A plastic motor bell must drive a steel shaft without relying on one glue line. Please design the link between them. Heights are from the bell's flat outer end.

Below that face the bell has a hexagon socket, 10.4 mm across flats and 4.5 deep, on the axis. Below that depth it narrows at 45° to the shaft's hole. The shaft passes through, 4.99 mm in diameter. It has a flat 0.5 deep and 3.2 long, centred 3 mm above the face, for an M3 × 5 set screw. The pulley or propeller hub on the shaft starts at 7.7 mm.

The part slides down the shaft into wet epoxy, and the screw is tightened before that sets. It passes 0.05 N m either way at up to 6,900 rpm, indoors, and should add little mass. Build rate is 50 a year.

Little mass and a thread that holds a set screw point to aluminium 6061-T6. It is turned and reamed from bar, the hexagon is milled, and the side hole is drilled and tapped M3.

The hexagon is 10 mm across flats and 4 mm long. That leaves 0.2 mm a side for epoxy, and 0.5 mm below it before the socket starts to narrow. Its lower corners are bevelled to find the socket.

Above sits a round head, 14 mm across and 6 mm high. It covers the socket's corners, 12 mm across, and rests on the bell's face, which sets its height. It stops 1.7 mm short of the driven hub. The diameter follows from the screw: its tip meets the flat at 2 mm from the axis, so a 5 mm screw ends at 7 mm, flush with the head, and nothing sticks out while it turns.

The bore is 5.02 mm, a close slide on the shaft, which centres the collar while the epoxy sets.

CAD program (OpenSCAD, mm):

```openscad
// Drive collar.

$fn = 96;

COLLAR_D = 14;
COLLAR_H = 6;
COLLAR_BORE = 5.02;
COLLAR_EDGE = 0.4;
HEX_AF = 10;
HEX_L = 4;
M3 = 3;

outside = COLLAR_D / 2;
bore = COLLAR_BORE / 2;
edge = COLLAR_EDGE;
eps = 0.01;

module blank() {
    rotate_extrude()
        polygon([
            [bore + edge, -HEX_L],
            [HEX_AF / 2 - edge, -HEX_L],
            [outside, outside - HEX_AF / 2 + edge - HEX_L],
            [outside, COLLAR_H - edge],
            [outside - edge, COLLAR_H],
            [bore + edge, COLLAR_H],
            [bore, COLLAR_H - edge],
            [bore, edge - HEX_L]
        ]);
}

module around_hex() {
    translate([0, 0, -HEX_L - eps])
        linear_extrude(HEX_L + eps)
            difference() {
                circle(COLLAR_D);
                rotate(30)
                    circle(HEX_AF / 2 / cos(30), $fn = 6);
            }
}

module collar() {
    difference() {
        blank();
        around_hex();
        // M3 for the set screw
        translate([0, 0, COLLAR_H / 2])
            rotate([0, 90, 0])
                cylinder(d = M3, h = outside + eps);
    }
}

collar();
```
